When a robot's encoder cells run down, a technician takes them out through a window in its connector box, with the power on. This part closes the window and brings the pack out with it.

All positions are from the window's centre.

- Window 78 × 50 in a flat steel lid, with four M4 threads at (±45, ±21).
- A flat rubber seal, 2 thick, surrounds the window. It should be squeezed evenly by 0.4, at about 1 MPa, along strips 5 wide on the long sides.
- The pack, 54 × 46 × 17, hangs behind. Its two ears are 3 thick and take M3 × 8 screws at (±32, 0).
- Nothing may stand proud outside except screw heads.
- Outline at most 115 × 65.
- Dust and splashing water outside.

Make 300 a year.

An even squeeze decides the thickness. Two 5 mm strips at 1 MPa load the plate with 10 N/mm over the 90 mm between screws. A 60 mm wide steel plate, 5 thick, then bows by 0.07 mm, small beside the 0.4 mm squeeze. A 2 mm sheet would bow by about 1 mm under that load, so the seal would go slack in the middle.

So it is a 104 × 60 rectangle of 5 mm S235, laser cut, with 6 mm corners and four 4.5 mm holes. It overlaps the window by 13 mm at the ends and 5 mm along the sides.

The same thickness suits the pack. An M3 × 8 screw through a 3 mm ear has 5 mm left, so it fills the tapped hole and ends flush outside. These two threads go right through, which makes them possible leaks; the screws need threadlocker. The edges are tumbled, then painted.

The model, in build123d:

```python
"""Battery hatch."""

import math
from typing import NamedTuple
from build123d import *

PITCH = {3: 0.5, 4: 0.7, 5: 0.8, 6: 1, 8: 1.25, 10: 1.5, 12: 1.75, 25: 1.5}  # ISO metric coarse, but fine for M25
TAP_DRILL = {3: 2.5, 4: 3.3, 5: 4.2, 6: 5, 8: 6.8, 10: 8.5, 12: 10.2, 25: 23.5}
CLEAR = {3: 3.4, 4: 4.5, 5: 5.5, 6: 6.6, 8: 9, 10: 11, 16: 18}
CHIP_ROOM, DRILL_POINT, JIG_POINT = 2, 140, 118  # pitches drilled past a blind thread; angle of the drill on the mill and in a jig


class Holes(NamedTuple):
    """Equal holes in a face whose z axis points out of the metal."""
    face: Plane
    points: list
    size: float
    depth: float
    kind: str = "tapped"  # or "tapped through", "drilled" (through), "blind", "reamed", "reamed through"
    sink: tuple = ()  # counterbore: diameter, depth
    fine: float = 0  # the pitch of a fine thread
    jig: bool = False  # drilled in a jig, and reamed to its floor

    @property
    def pitch(self):
        return self.fine or PITCH[self.size]

    @property
    def core(self):
        """The drill that goes first."""
        if self.kind.startswith("tapped"):
            return self.size - self.fine if self.fine else TAP_DRILL[self.size]
        return round(self.size - 0.2 * self.kind.startswith("reamed"), 1)

    def at(self, lift=0):
        return [self.face.location * Pos(u, v, lift) for u, v in self.points]


def corners(u, v, centre=(0, 0)):
    return [(centre[0] + a * u, centre[1] + b * v) for a, b in ((1, 1), (-1, 1), (-1, -1), (1, -1))]


def up(z):
    return Plane.XY.offset(z)


LID_T = 5
BATTERY_HATCH = (104, 60)
HATCH_HOLES = corners(45, 21)
BATTERY_EARS = [(-32, 0), (32, 0)]
BATTERY_SCREWS = Holes(up(LID_T), BATTERY_EARS, 3, LID_T, "tapped through")
SOLID, CUT = Mode.ADD, Mode.SUBTRACT


def outline(points):
    """A closed outline; a third number rounds that corner."""
    with BuildSketch() as sketch:
        with BuildLine():
            Polyline(*[p[:2] for p in points], close=True)
        make_face()
        for x, y, radius in (p for p in points if len(p) == 3):
            fillet(sketch.vertices().sort_by_distance((x, y, 0))[0], radius)
    face = sketch.face()
    return face if face.normal_at().Z > 0 else -face


def turn(profile, plane=Plane.XY, mode=SOLID):
    """Revolves an outline of (radius, height) about the plane's z axis."""
    revolve(Plane(plane.origin, x_dir=plane.x_dir, z_dir=-plane.y_dir) * outline(profile), Axis(plane.origin, plane.z_dir), mode=mode)


def drilled_depth(holes):
    return holes.depth + (CHIP_ROOM * holes.pitch if holes.kind == "tapped" else holes.kind == "reamed" and not holes.jig)


def drill(*groups):
    """Cuts groups of holes; threads are plain, at their major diameter."""
    for holes in groups:
        r, end, core, floor = holes.size / 2, holes.depth, holes.core / 2, drilled_depth(holes)
        point = (0, -floor - core / math.tan(math.radians((JIG_POINT if holes.jig else DRILL_POINT) / 2)))
        mouth = [(holes.sink[0] / 2, 1), (holes.sink[0] / 2, -holes.sink[1]), (r, -holes.sink[1])] if holes.sink else [(r, 1)]
        if holes.kind in ("tapped", "reamed"):
            tip = [(r, -end), (core, -end), *[(core, -floor)] * (floor > end), point]
        elif holes.kind == "blind":
            tip = [(r, -end), point]
        else:
            tip = [(r, -end - 1), (0, -end - 1)]
        with BuildPart(mode=Mode.PRIVATE) as tool:
            turn([(0, 1), *mouth, *tip])
        add([tool.part.moved(place) for place in holes.at()], mode=CUT)


def pierce(points, diameter):
    with Locations(*points):
        Circle(diameter / 2, mode=CUT)


def battery_hatch_blank():
    with BuildSketch() as blank:
        RectangleRounded(*BATTERY_HATCH, 6)
        pierce(HATCH_HOLES, CLEAR[4])
    return blank.face()


with BuildPart() as hatch:
    extrude(battery_hatch_blank(), LID_T)
    drill(BATTERY_SCREWS)

result = hatch.part
```
